A safety bumper at the tip of a moving beam slides 90 mm to either side when it touches someone. This part joins its two rods, backs its plastic shell, and tells two inductive sensors that the bumper has moved. The datum is the bumper's middle and the front of its mounting plate. The rods are 290 mm long, with M4 threads in their ends, and lie 10 mm ahead of the plate at heights of -11 and +46 mm. The sensors look forward from 28 mm, at the middle, at heights of +10 and +30 mm, with a range of 4 mm. They must switch after about 4 mm of movement either way and stay switched to the end. Springs push on each end with up to 54 N. The shell leaves 300 x 120 mm inside; 40 a year.

One piece of sheet can hold the rods and be the sensors' target. It is a shallow channel of 1.5 mm S235, laser cut, with an ear folded at each end. Steel also gives the sensors their full range, which aluminium would cut.

The ears' inner faces stand 290 mm apart, the rods' length, with 4.5 mm holes for M4 screws. The web passes 2 mm in front of the sensors, half their range.

Two windows, each 100 mm long and 40 high, leave an 8 mm bridge at the middle. At rest both sensors see it. A push of 4 mm from either side brings its edge to their centre. The windows reach 104 mm out, so at the full 90 mm the sensors still face open space and cannot switch back.

Strips of 19 and 14 mm remain below and above the windows to join the ears. The flat web gives the shell a face to be bonded to.

The model, in build123d:

```python
"""Bumper carrier. Both sensors see the bridge between its windows, and lose it at a push from either side."""

from build123d import *

RIGHT = (1, 0, 0)
SIDES = (-1, 1)
CUT = Mode.SUBTRACT
CLEAR = {3: 3.4, 4: 4.5, 5: 5.5, 6: 6.6, 8: 9}
SENSE_GAP = 2
SWITCH_T = 8
BUMPER_STROKE = 90
GUIDE_T = 20
GUIDE_L = 110
ROD_ZS = (-11, 46)
CARRIER_T, BRIDGE_W, SENSE_ZS = 1.5, 8, (10, 30)
EAR_X = GUIDE_L / 2 + BUMPER_STROKE
WEB_Y = -(GUIDE_T + SWITCH_T + SENSE_GAP)


def on_face(spots, out):
    """Places at these spots, their z pointing out of the face."""
    return [Plane(origin=spot, z_dir=out).location for spot in spots]


def drill(spots, out, d, depth):
    if spots:
        with Locations(*on_face(spots, out)):
            Cylinder(d / 2, depth, align=(Align.CENTER, Align.CENTER, Align.MAX), mode=CUT)


def fold(plane, ends, path, t, r):
    """Sheet with square bends of inner radius r, along the plane's normal. The path follows one face; the metal lies to its left."""
    near = [Vector(p) for p in path]
    normals = [(b - a).normalized().rotate(Axis.Z, 90) * t for a, b in zip(near, near[1:])]
    far = [near[0] + normals[0], *(p + a + b for p, a, b in zip(near[1:], normals, normals[1:])), near[-1] + normals[-1]]
    with BuildSketch(plane.offset(ends[0])) as outline:
        Polygon(*[(p.X, p.Y) for p in near + far[::-1]], align=None)
        for k in range(1, len(near) - 1):
            inner, outer = (far[k], near[k]) if normals[k - 1].cross(normals[k]).Z > 0 else (near[k], far[k])
            fillet(outline.vertices().sort_by_distance(inner)[0], r)
            fillet(outline.vertices().sort_by_distance(outer)[0], r + t)
    extrude(outline.sketch, ends[1] - ends[0], dir=plane.z_dir)


out, window = EAR_X + CARRIER_T, BUMPER_STROKE + 10
with BuildPart() as carrier:
    fold(Plane.XY, (ROD_ZS[0] - 8, ROD_ZS[1] + 8), [(-out, -2), (-out, WEB_Y - CARRIER_T), (out, WEB_Y - CARRIER_T), (out, -2)], CARRIER_T, CARRIER_T)
    drill([(out, -GUIDE_T / 2, z) for z in ROD_ZS], RIGHT, CLEAR[4], 2 * out)
    with BuildSketch(Plane.XZ.offset(-WEB_Y)), Locations(*[(s * (BRIDGE_W + window) / 2, sum(SENSE_ZS) / 2) for s in SIDES]):
        RectangleRounded(window, SENSE_ZS[1] - SENSE_ZS[0] + 20, 3)
    extrude(amount=CARRIER_T, mode=CUT)

result = carrier.part
```
